A welding robot's lower arm carries a cable bundle along its outside, in a round sleeve 20 mm across. Two clips hold it to the arm, and between joints the bundle must stay close to the arm without being crushed. Beyond the clips it loops freely past shoulder and elbow and tugs lightly at every move.

Each clip sits on a milled pad, 60 mm across the bundle and 20 mm along it. Measured from the pad's centre, over which the bundle runs, two M5 threads lie 22.5 mm to either side. The screws go in from outside, and a fitter must be able to take the clip off with the bundle in place. Spatter and dust reach it. With two on each robot we need 3,000 a year.

The clip has to open without threading the cable through, so it is a bridge over the bundle with a foot on each side. A strip of 2 mm DC01 steel, laser cut, folded four times and zinc plated, does that with no tool of its own.

Inside it is 21 mm wide and 21 mm high. The 20 mm sleeve is guided with 1 mm to spare and can't be squeezed however hard the screws are tightened, because the feet meet the pad first. The upper corners have an inside radius of 5.25 mm, kinder to the sleeve than a tight fold.

The strip is 16 mm wide and 57 mm over its feet, so it stays within the pad. Its 5.5 mm holes stand 22.5 mm from the middle. The foot is flat from 14.5 mm outwards, which leaves the 8.5 mm screw head nearly 4 mm clear of the bend. The clip is tumbled, so no laser burr faces the cable.

CAD program (CadQuery, mm):

```python
"""Bundle saddle."""

import cadquery as cq

CLEAR = {3: 3.4, 4: 4.5, 5: 5.5, 6: 6.6, 8: 9, 10: 11, 12: 13.5, 16: 18}
BUNDLE_D = 21
SADDLE_T, SADDLE_FOOT = 2, 12

d = BUNDLE_D

end = d / 2 + SADDLE_FOOT + 6
inner, outer = d / 2, d / 2 + SADDLE_T
top = d + SADDLE_T

# inside and outside radii of the bends
foot_in, foot_out = 2, 2 + SADDLE_T
top_in, top_out = d / 4, d / 4 + SADDLE_T

# half of the bent strip, mirrored to the other side
saddle = (
    cq.Workplane("XZ")
    .moveTo(0, top)
    .lineTo(outer - top_out, top)
    .tangentArcPoint((outer, top - top_out), relative=False)
    .lineTo(outer, SADDLE_T + foot_in)
    .tangentArcPoint((outer + foot_in, SADDLE_T), relative=False)
    .lineTo(end, SADDLE_T)
    .lineTo(end, 0)
    .lineTo(inner + foot_out, 0)
    .tangentArcPoint((inner, foot_out), relative=False)
    .lineTo(inner, d - top_in)
    .tangentArcPoint((inner - top_in, d), relative=False)
    .lineTo(0, d)
    .close()
    .extrude(8, both=True)
    .mirror("YZ", union=True)
)

# screw holes in the feet
screws = (
    cq.Workplane("XY")
    .pushPoints([(side * (d / 2 + SADDLE_FOOT), 0) for side in (-1, 1)])
    .circle(CLEAR[5] / 2)
    .extrude(SADDLE_T)
)

result = saddle.cut(screws)
```
